Eight of these a year will hold the ends of the inner rails to the cross beams. A rail butts square against a beam; both are 50.8 mm tall, flush top and bottom. Each has two horizontal T-slots on the face toward the corner, 12.7 mm above and below mid-height, which take M5 nuts. Count on nothing else to hold the rail's end.

The next rail stands 56.6 mm away along the beam, and a hex key has to get in between. The inner rails carry the shelves and the weeding arm, about 30 kg over four ends; with bumps, allow 200 N down at each corner. The rail's position along the beam is set at assembly and may be changed later.

An angle in the vertical corner can reach both slots of both members, so two M5 screws in each share the 200 N. The slots run level: a screw in its slot can't drop, while the bracket can still slide along the beam before it is tightened.

I cut it from 30 x 30 x 3 mm aluminium angle, 6063-T6. Extruded angle is square already, so the work is one saw cut and four holes. The length is 48 mm, which stays 1.4 mm inside the rails' 50.8 mm at top and bottom.

The 5.5 mm holes lie 12.7 mm either side of the middle and 18 mm from the heel. There a 9.5 mm screw head ends 13 mm from the heel, well clear of the heads on the other leg. The 30 mm legs leave more than 26 mm to the next rail for the key. It is anodised like the profile.

The part in CadQuery (millimetres):

```python
"""Corner bracket. Its heel lies along y, which stands upright on the robot; y = 0 is the rail's mid-height."""

import cadquery as cq

SHEET = 3
M5_CLEAR = 5.5
P = 25.4
CORNER, CORNER_H, CORNER_HOLE = 30, 48, 18

result = (
    cq.Workplane("XZ")
    .polyline([(0, 0), (CORNER, 0), (CORNER, SHEET), (SHEET, SHEET), (SHEET, CORNER), (0, CORNER)])
    .close()
    .extrude(CORNER_H / 2, both=True)
)

foot_holes = (
    cq.Workplane("XY")
    .pushPoints([(CORNER_HOLE, y) for y in (-P / 2, P / 2)])
    .circle(M5_CLEAR / 2)
    .extrude(SHEET)
)
wall_holes = (
    cq.Workplane("YZ")
    .pushPoints([(y, CORNER_HOLE) for y in (-P / 2, P / 2)])
    .circle(M5_CLEAR / 2)
    .extrude(SHEET)
)

result = result.cut(foot_holes).cut(wall_holes)
```
